A quadcopter's video transmitter sits between two decks 20 mm apart. This piece holds it. Origin on the lower deck below the unit's centre; y rearward, z up, mm.

- Unit: 30.5 x 32.5 x 14.5, corner radius 2.5, 28 g, 9 W of heat. M1.6 threads 3.5 deep in its base, on a 25.5 square.
- Keep its sides open for a USB port (y 0 to 9, 6 above its base), a plug in front and two antenna plugs behind.
- Leave 3 mm above the unit for a battery strap.
- Four 3.5 mm posts join the decks at (±8.3, -20) and (±6, 26). The upper deck must seat on them.
- Another seat stacks on the rear posts and needs the space above z 5.
- The lower deck is 21.4 wide here, with windows under the unit. A buzzer below the deck closes them behind y -5; ahead of that they let air through.
- Hard flight loads the unit with about 2 N.
- Rigid plastic only. 1,000 a year.

Height is the tight dimension: 20 less 14.5 and 3 leaves 2.5 mm, and the floor takes all of it.

The floor has a 16 x 27 mm opening for cooling air. Only its front 8 mm lies over open windows, so most of the 9 W must leave by the unit's open sides and top. The unit's four screws pass outside it, with their heads beside the narrower deck.

A rim 5.5 mm high, floor included, surrounds the unit with 0.2 mm of play a side. Above it the walls rise only at the four corners, to 16 mm, so all ports and plugs stay free.

PA12 printed from powder suits these thin walls at 1,000 a year. It doesn't stretch, so the lugs are slit collars, 3.4 mm on 3.5 mm posts. The front pair rises to 19.5 mm and ends in pips that crush under the upper deck. The rear pair stops at 5 mm for the next seat.

CAD program (build123d, mm):

```python
"""Video cradle."""

import math
from build123d import *

DECK_GAP = 20
M1_6_PRINTED = 2
MID_POST = (8.3, 22.5)
REAR_POST = (6, 68.5)
EDGE = 0.3
LUG_D, LUG_HOLE, COLLAR_BORE, LUG_GRIP, LUG_SLIT = 6.2, 3.8, 3.4, 4.5, 0.8
PIP_H, PIP_D, PIP_TIP, PIP_R = 0.5, 0.9, 0.6, 2.4
VIDEO = (30.5, 32.5, 14.5)
VIDEO_R = 2.5
VIDEO_Y = 42.5
VIDEO_HOLES = 25.5
CRADLE_FLOOR, CRADLE_WALL, CRADLE_RIM, CRADLE_H, CRADLE_LUG_H, SEAT_PLAY = 2.5, 0.9, 5.5, 16, 5, 0.4
CORNER_WALL, CORNER_GAPS, CRADLE_VENT, CRADLE_SLEEVE_D = 1.3, (16, 23), (16, 27), 5.8


def rounded(corners):
    """A flat outline through corners (x, y, radius)."""
    points, turns, edges = [Vector(x, y) for x, y, _ in corners], [], []
    for k, (p, (_, _, r)) in enumerate(zip(points, corners)):
        a, b = (points[k - 1] - p).normalized(), (points[(k + 1) % len(points)] - p).normalized()
        half = math.radians(a.get_angle(b)) / 2
        run = r / math.tan(half)
        turns.append((p + a * run, p + (a + b).normalized() * (r / math.sin(half) - r), p + b * run, b))
    for (start, middle, end, way), following in zip(turns, turns[1:] + turns[:1]):
        if (end - start).length > 1e-6:
            edges.append(Edge.make_three_point_arc(start, middle, end))
        straight = (following[0] - end).dot(way)
        assert straight > -1e-6, f"the radii at {end} overlap"
        if straight > 1e-6:
            edges.append(Edge.make_line(end, following[0]))
    face = Face(Wire(edges))
    return face if face.normal_at().Z > 0 else -face


def flipped(corners):
    return [(-x, y, r) for x, y, r in reversed(corners)]


def pair(x, y):
    return [(x, y), (-x, y)]


def square(side):
    return pair(side / 2, -side / 2) + pair(side / 2, side / 2)


def windows(middle, sides=()):
    return [rounded(w) for w in [*middle, *sides, *map(flipped, sides)]]


def lug_bore(height, slit):
    """A bore that grips a standoff at both its ends, with lead-ins and a slit toward that angle."""
    r, wide = COLLAR_BORE / 2, LUG_HOLE / 2
    relief = [(r, LUG_GRIP), (wide, LUG_GRIP + EDGE), (wide, height - LUG_GRIP - EDGE), (r, height - LUG_GRIP)] if height > 3 * LUG_GRIP else []
    with BuildPart() as bore:
        revolve(turned([(0, 0), (wide, 0), (r, EDGE), *relief, (r, height - EDGE), (wide, height), (0, height)]), Axis.Z)
        with BuildSketch():
            Rectangle(LUG_D / 2 + 0.1, LUG_SLIT, rotation=slit, align=(Align.MIN, Align.CENTER))
        extrude(amount=height)
    return bore.part


def pips(height, slit):
    """Three crush pips on a lug, clear of its slit."""
    with BuildPart() as crown:
        with Locations((0, 0, height)), PolarLocations(PIP_R, 3, slit + 60):
            Cone(PIP_D / 2, PIP_TIP / 2, PIP_H, align=(Align.CENTER, Align.CENTER, Align.MIN))
    return crown.part


def turned(profile):
    """A half section (r, z) to revolve about z."""
    return Plane.XZ * rounded([(r, z, 0) for r, z in profile])


w, length = VIDEO[0] + SEAT_PLAY, VIDEO[1] + SEAT_PLAY
posts = [(x, y - VIDEO_Y) for x, y in pair(*MID_POST) + pair(*REAR_POST)]
rear_x, rear_y = posts[2]
with BuildPart() as cradle:
    with BuildSketch():
        RectangleRounded(w + 2 * CRADLE_WALL, length + 2 * CRADLE_WALL, VIDEO_R + CRADLE_WALL)
    extrude(amount=CRADLE_RIM)
    with BuildSketch():                                     # corner posts
        RectangleRounded(w + 2 * CORNER_WALL, length + 2 * CORNER_WALL, VIDEO_R + CORNER_WALL)
        Rectangle(2 * w, CORNER_GAPS[1], mode=Mode.SUBTRACT)
        Rectangle(CORNER_GAPS[0], 2 * length, mode=Mode.SUBTRACT)
    extrude(amount=CRADLE_H)
    with BuildSketch():
        with Locations(*posts):
            Circle(LUG_D / 2)
        stay = [(rear_x - 2, length / 2, 0), (rear_x + 6.5, length / 2, 0), (rear_x + 4.4, length / 2 + 3, 2), (rear_x + 4, rear_y - 2.5, 1), (rear_x - 2, rear_y, 0)]
        tab = [(MID_POST[0] + x * LUG_D / 2.4, y, 0) for x, y in ((-1, posts[0][1]), (1, posts[0][1]), (2, -length / 2), (-1, -length / 2))]
        add(windows([], [stay, tab]))
    extrude(amount=CRADLE_LUG_H)
    with BuildSketch():                                     # the front lugs reach the top plate
        with Locations(*posts[:2]):
            Circle(CRADLE_SLEEVE_D / 2)
    extrude(amount=DECK_GAP - PIP_H)
    with BuildSketch(Plane.XY.offset(CRADLE_FLOOR)):
        RectangleRounded(w, length, VIDEO_R)
    extrude(amount=CRADLE_H, mode=Mode.SUBTRACT)
    with BuildSketch():
        RectangleRounded(*CRADLE_VENT, 2)                   # cooling air
        with Locations(*square(VIDEO_HOLES)):               # the air unit's 25.5 pattern
            Circle(M1_6_PRINTED / 2)
    extrude(amount=CRADLE_H, mode=Mode.SUBTRACT)
    with BuildSketch(Plane.XY.offset(CRADLE_H)):            # lead-in
        RectangleRounded(w + 2 * EDGE, length + 2 * EDGE, VIDEO_R + EDGE)
    extrude(amount=-2 * EDGE, taper=45, mode=Mode.SUBTRACT)
    with Locations(*posts[:2]):
        add(lug_bore(DECK_GAP - PIP_H, -90), mode=Mode.SUBTRACT)
        add(pips(DECK_GAP - PIP_H, -90))
    with Locations(*posts[2:]):
        add(lug_bore(CRADLE_LUG_H, 90), mode=Mode.SUBTRACT)

result = cradle.part
```
